- Gives the hoses and leads of a gripper a place to be tied, on a carrier that swivels 90° and back every 0.6 s.
- Datum: swivel axis, at the carrier's top face. X points along the rail toward the gripper.
- That face is 20 mm wide and ends at X = 9 mm. It has M3 threads, 6 mm deep, at X = ±4 mm, 5.5 mm to one side of the axis.
- Screw heads stand beside the face from 10.7 mm off the axis, below its level.
- The lines should be held beyond the face's end, with ordinary cable ties. They pull with up to 5 N.
- Room: 32 mm from the swivel axis all round, and 13 mm up to a fixed cover.
- 1,000 a year, indoors.

A flat plate with one bend does this job, so it is laser-cut from 1.5 mm 5052 and folded once, with no tooling of its own.

A tab 10 mm wide lies on the carrier and takes two M3 screws. Beyond the carrier's end the sheet widens to 18 mm and runs out to X = 28 mm. Two slots of 6 × 2 mm, 3 mm apart, let a tie pass down and up again round the lines.

One edge of the wide part is bent up to 11.5 mm, which stiffens it and keeps the lines from sliding off that side. It stays 1.5 mm under the cover, and its outer corner is 31.5 mm from the swivel axis.

The weakest place is the tab at its outer screw hole. There 5 N × 15 mm over 6.6 × 1.5²/6 mm³ gives 30 MPa, low for this alloy.

The part in FreeCAD (millimetres):

```python
"""Cable holder.

The origin is on the carrier's top face, midway between the two screws; the swivel axis stands at X = 0, Y = 5.5.
"""

import FreeCAD as App
import Part
from FreeCAD import Vector

CLEAR = {2: 2.4, 3: 3.4, 4: 4.5, 5: 5.5}  # clearance holes
HOLDER_T, HOLDER_W, HOLDER_H, HOLDER_FROM, HOLDER_TO, HOLDER_TAB, HOLDER_TAB_W = 1.5, 18, 11.5, 10, 28, -9, 10
HOLDER_SCREWS = (-4, 4)
TIE_SLOT = (6, 2)
TIE_GAP = 5


def tie_slot(x, y):
    length, width = TIE_SLOT
    r = width / 2
    a = length / 2 - r
    p1, p2 = Vector(x - a, y - r, 0), Vector(x + a, y - r, 0)
    p3, p4 = Vector(x + a, y + r, 0), Vector(x - a, y + r, 0)
    wire = Part.Wire([
        Part.LineSegment(p1, p2).toShape(),
        Part.Arc(p2, Vector(x + a + r, y, 0), p3).toShape(),
        Part.LineSegment(p3, p4).toShape(),
        Part.Arc(p4, Vector(x - a - r, y, 0), p1).toShape(),
    ])
    return Part.Face(wire).extrude(Vector(0, 0, HOLDER_T))


def holder_openings():
    """Screw holes, and slots for a cable tie"""
    openings = [Part.makeCylinder(CLEAR[3] / 2, HOLDER_T, Vector(x, 0, 0)) for x in HOLDER_SCREWS]
    openings += [tie_slot((HOLDER_FROM + HOLDER_TO) / 2, way * TIE_GAP / 2) for way in (-1, 1)]
    return openings


def holder_tab():
    tab = Part.makeBox(HOLDER_FROM - HOLDER_TAB, HOLDER_TAB_W, HOLDER_T,
                       Vector(HOLDER_TAB, -HOLDER_TAB_W / 2, 0))
    corners = [e for e in tab.Edges
               if abs(e.CenterOfMass.x - HOLDER_TAB) < 0.001
               and abs(abs(e.CenterOfMass.y) - HOLDER_TAB_W / 2) < 0.001]
    return tab.makeFillet(2 * HOLDER_T, corners)


def holder_block(inset):
    """Block with its lower edge at -Y rounded, set in from the outside of the bend"""
    y = -HOLDER_W / 2 + inset
    block = Part.makeBox(HOLDER_TO - HOLDER_FROM, HOLDER_W - inset, HOLDER_H - inset,
                         Vector(HOLDER_FROM, y, inset))
    bend = [e for e in block.Edges
            if abs(e.CenterOfMass.y - y) < 0.001 and abs(e.CenterOfMass.z - inset) < 0.001]
    return block.makeFillet(2 * HOLDER_T - inset, bend)


holder = holder_block(0).cut(holder_block(HOLDER_T))
holder = holder.fuse(holder_tab()).removeSplitter()
for opening in holder_openings():
    holder = holder.cut(opening)

result = holder
Part.show(result)
```
